- Carries four sprung arms whose wheels press wood down on its way through a machine. A central jack sets its height.
- Datum: the jack's upright axis.
- The jack has an M16 screw on the axis and two 16 mm posts, 55 mm to either side. Its stops are 125 mm apart, and the bar must travel 85 mm between them.
- The arms' mounting blocks, with feet 25 mm wide, stand on top at 222.5 and 667.5 mm to either side.
- Each wheel runs 80 mm downstream of its block and 88 mm in front of the bar's middle. It pushes up with 40 N, or 60 N when fully lifted.
- At low settings the bar sinks between two chain guides, 50 mm apart.
- After setting, both ends are clamped; until then the jack alone must keep it level.
- Glue and chips. 120 a year.

Stops 125 mm apart and 85 mm of travel leave exactly 40 mm for the bar's height. I use 40 x 30 mm bright flat bar, sawn to 1,361 mm and blackened. At 30 mm wide it has 10 mm on each side between the chain guides.

The M16 thread is cut straight through the bar, so there is no separate nut. On each side of it a 20 mm hole is reamed for a plain bush on the post. The bushes use the full 40 mm, because the wheels push from 88 mm in front: 4 x 60 N x 88 mm = 21 N m tries to tip the bar. Holes and threads are made in one set-up, so that posts and screw run parallel.

The weakest section is at a bush, with 10 mm of width left. Two lifted wheels beyond it give 56 N m, or 21 MPa.

Each arm block gets two M6 threads in the top, 14 mm apart across the bar.

The part in CadQuery (millimetres):

```python
"""Roller bar."""

import cadquery as cq


def spread(first, last, count):
    """Evenly spaced places, both ends included."""
    return [first + (last - first) * i / (count - 1) for i in range(count)]


COARSE = {3: 0.5, 4: 0.7, 5: 0.8, 6: 1, 8: 1.25, 10: 1.5, 12: 1.75, 16: 2}  # ISO 261 pitches
REACH = 81
ARM_PITCH = 445
BAR_W = 30
BAR_H = 40
JACK_POSTS = (-55, 55)
JACK_D = 16
BLOCK_SCREWS = (74, 88)


def tapped(m, depth):
    """Blind threads. The core hole goes three pitches deeper."""
    core = round(m - COARSE[m] + 0.001, 1)
    bottom = depth + 3 * COARSE[m]
    return (
        cq.Workplane("XZ")
        .polyline([
            (0, 0),
            (m / 2, 0),
            (m / 2, -depth),
            (core / 2, -depth),
            (core / 2, -bottom),
            (0, -bottom - 0.3 * core),
        ])
        .close()
        .revolve(360, (0, 0, 0), (0, 1, 0))
        .val()
    )


half = 1.5 * ARM_PITCH
screw = tapped(6, 15)
screws = (
    cq.Workplane("XY", origin=(0, 0, BAR_H))
    .pushPoints([(x, y - REACH) for x in spread(-half, half, 4) for y in BLOCK_SCREWS])
    .eachpoint(lambda loc: screw.moved(loc))
)

result = (
    cq.Workplane("XY")
    .box(2 * (half + 13), BAR_W, BAR_H, centered=(True, True, False))
    .faces(">Z")
    .workplane(origin=(0, 0, BAR_H))
    .hole(JACK_D)
    .pushPoints([(x, 0) for x in JACK_POSTS])
    .hole(20)  # H7 for the bushes
    .cut(screws)
)
```
